The wearer's battery pack is a moulded ABS-blend shell, open on the side toward the arm. This part closes it and carries what is inside. Each product has two packs, so we need 300 a year.

Datum: the pack's centre line and the shell's end nearest the contacts, in mm.

- Shell: a rebate 34.1 wide, from 0.95 to 62.45, 0.8 deep, corners about R2.2. The closed pack must be flush, since it lies on a flat tray: it hooks in at the contacts' end and swings down.
- Cell: a 30 x 50 x 5 pouch, 16 g, bonded on from 11.1 onward.
- Circuit board: 30 wide, from 1.4 to 8.8, bonded on with its pads facing out.
- Spring pins in the pod, up to 1.2 across, touch those pads at 2.5 to either side of the centre line, 4.5 and 5.7 from the end. A charging dock also touches a third pad, 7.5 from the centre line on one side.

The part is flat, so no mould is needed: it is laser-cut from 0.8 mm ABS sheet, which fills the rebate flush and bonds well to the shell. At 34 x 61.4 mm with R2.2 corners it has 0.05 mm of room all round for the adhesive.

Three windows let the pins reach the pads. Each is 3.2 mm wide and 5 mm long, from 2.3 to 7.3 mm from the end, so one size serves both pin positions, and a pin has about 1 mm to spare on each side. Bars 1.8 mm wide remain between the windows and keep neighbouring pins apart. The board overlaps the windows at both ends and closes them from inside.

The cell lies on unbroken sheet, so nothing in the pod can touch the pouch.

CAD program (CadQuery, mm):

```python
"""Battery floor. x = 0 is the pack's centre line, the shell's end nearest the contacts is at z = 8.7, and the face toward the arm is at y = 4."""

import cadquery as cq

POWER_Z = 13.8
TRAY_T = 4
PACK_HALF = 18
PACK_END = 8.7
PACK_TOP = 72.3
PACK_FLOOR = 0.8
CONTACT_PITCH = 5


def panel(y, u0, u1, v0, v1, thickness, radius):
    """A rectangular plate with round corners, from the x, z plane at y toward -y."""
    return (
        cq.Workplane("XZ", origin=(0, y, 0))
        .center((u0 + u1) / 2, (v0 + v1) / 2)
        .rect(u1 - u0, v1 - v0)
        .extrude(thickness)
        .edges("|Y")
        .fillet(radius)
    )


piece = panel(TRAY_T + PACK_FLOOR, 1 - PACK_HALF, PACK_HALF - 1, PACK_END + 1, PACK_TOP - 1.2, PACK_FLOOR, 2.2)
for x in (-CONTACT_PITCH / 2, CONTACT_PITCH / 2, 1.5 * CONTACT_PITCH):  # minus, plus, and the thermistor's pad for the charging dock
    piece = piece.cut(panel(TRAY_T + PACK_FLOOR, x - 1.6, x + 1.6, POWER_Z - 2.8, POWER_Z + 2.2, PACK_FLOOR, 0.6))

result = piece
```
